The front of a delivery robot's base has a recessed face, and a bright surround must frame it below and on both sides, where shoes and chair legs rub. Acrylic tape holds it on an upright land; the sizes here leave out the tape's thickness. The land is a front bow of R432 running into corners of R138, whose centres are 66 mm to each side and 108 mm ahead of the robot's middle. The land begins 113.7 mm above the floor, ends 77° round each corner and has R65 lower corners; the skin round it stands 1.7 mm proud at the bottom and 0.3 mm at the top, and rounds away above 245.5 mm, while the recess takes the middle above 152 mm and out to 63°. 1,500 are needed a year.

One U avoids joints at the two lower corners, where shoes would find them. It is laser-cut flat from 0.8 mm 5052-H32, then rolled to the bow and corners, so it needs no press tool.

The band is 25 mm wide. Its lower run spans 114 to 139 mm and leaves 13 mm of land under the recess. The inner corners are R40 against R65 outside, which keeps the width constant round the bend. The arms stop at 245 mm, just below the skin's rounding.

At 0.8 mm thick the face lies 0.9 mm below the skin along the bottom, sheltered from the worst knocks. At the top of the arms it stands 0.5 mm proud, so the face's edges are rounded 0.3 mm for hands and cloths. The tape brings the face out by its own thickness, so it must be thin: at 0.2 mm the face still lies 0.7 mm below the skin along the bottom, and stands 0.7 mm proud at the top of the arms. Brushing and anodising give the bright, hard surface.

The model, in CadQuery:

```python
"""Base trim."""

from math import asin, cos, degrees, radians, sin
import cadquery as cq

HALF_W, HALF_L, CORNER_R, SIDE_Y = 206, 255.5, 140, 108
CREASE_Z = 933
TRIM_W, TRIM_T = 25, 0.8
EDGE_BREAK = 0.3  # on the cut edges that a hand meets
BASE_TRIM_ANGLE, BASE_TRIM_Z, BASE_TRIM_TOP, BASE_TRIM_R, BASE_TRIM_INSET = 77, 114, 245, 65, 1.8
EDGE_ANGLE = 61


def end_radius():
    rise = HALF_L - SIDE_Y - CORNER_R
    return CORNER_R + ((HALF_W - CORNER_R) ** 2 + rise**2) / (2 * rise)


def blend_angle():
    """Where the bowed end runs into the corner, from straight ahead."""
    return degrees(asin((HALF_W - CORNER_R) / (end_radius() - CORNER_R)))


def swung(centre, r, angle):
    """A point r from a centre, at an angle from straight ahead toward the right."""
    return (centre[0] + r * sin(radians(angle)), centre[1] - r * cos(radians(angle)))


def on_corner(angle, inset=0.0):
    return swung((HALF_W - CORNER_R, -SIDE_Y), CORNER_R - inset, angle)


def plan(inset=0.0, z=0.0):
    """The body's outline, set in by inset, at height z."""
    (x0, y0), (x1, y1), (x2, y2) = [on_corner(a, inset) for a in (blend_angle(), 45, 90)]
    return (
        cq.Workplane("XY", origin=(0, 0, z))
        .moveTo(-x0, y0)
        .threePointArc((0, inset - HALF_L), (x0, y0))
        .threePointArc((x1, y1), (x2, y2))
        .lineTo(x2, -y2)
        .threePointArc((x1, -y1), (x0, -y0))
        .threePointArc((0, HALF_L - inset), (-x0, -y0))
        .threePointArc((-x1, -y1), (-x2, -y2))
        .lineTo(-x2, y2)
        .threePointArc((-x1, y1), (-x0, y0))
        .close()
    )


def prism(inset, z0, z1):
    return plan(inset, z0).extrude(z1 - z0)


def facing(angle, z=0.0):
    """An upright plane at the centre of the front right corner that looks out at that angle."""
    a = radians(angle)
    return cq.Plane((*on_corner(0, CORNER_R), z), (cos(a), sin(a), 0), (sin(a), -cos(a), 0))


def front_field(angle, z0, z1, bottom_r):
    """A field of the front, out to that angle of the corners on both sides."""
    reach = CORNER_R * sin(radians(angle - EDGE_ANGLE))
    right = cq.Workplane("XY").box(600, 1200, 1200, centered=(False, True, True))
    return (
        cq.Workplane(facing(EDGE_ANGLE))
        .workplane(offset=-40)
        .moveTo(-260, z0)
        .lineTo(reach - bottom_r, z0)
        .radiusArc((reach, z0 + bottom_r), -bottom_r)
        .lineTo(reach, z1)
        .lineTo(-260, z1)
        .close()
        .extrude(220)
        .intersect(right)
        .mirror("YZ", union=True)
    )


def face_edges(trim, inset):
    """The cut edges round the face of a trim that lies at that inset."""
    face = prism(inset - TRIM_T, 0, CREASE_Z).val().Shells()[0]
    blend_x = on_corner(blend_angle(), inset - TRIM_T)[0]

    def is_cut(edge):
        middle = edge.positionAt(0.5)
        # the bowed end runs smoothly into the corners at blend_x
        smooth = edge.geomType() == "LINE" and abs(abs(middle.x) - blend_x) < 0.1
        return not smooth and cq.Vertex.makeVertex(*middle.toTuple()).distance(face) < 0.01

    return trim.edges().filter(is_cut)


trim = (
    prism(BASE_TRIM_INSET - TRIM_T, BASE_TRIM_Z, BASE_TRIM_TOP)
    .cut(prism(BASE_TRIM_INSET, 0, 300))
    .intersect(front_field(BASE_TRIM_ANGLE, BASE_TRIM_Z, 300, BASE_TRIM_R))
    .cut(front_field(BASE_TRIM_ANGLE - degrees(TRIM_W / CORNER_R), BASE_TRIM_Z + TRIM_W, 300, BASE_TRIM_R - TRIM_W))
)

result = face_edges(trim, BASE_TRIM_INSET).fillet(EDGE_BREAK)
```
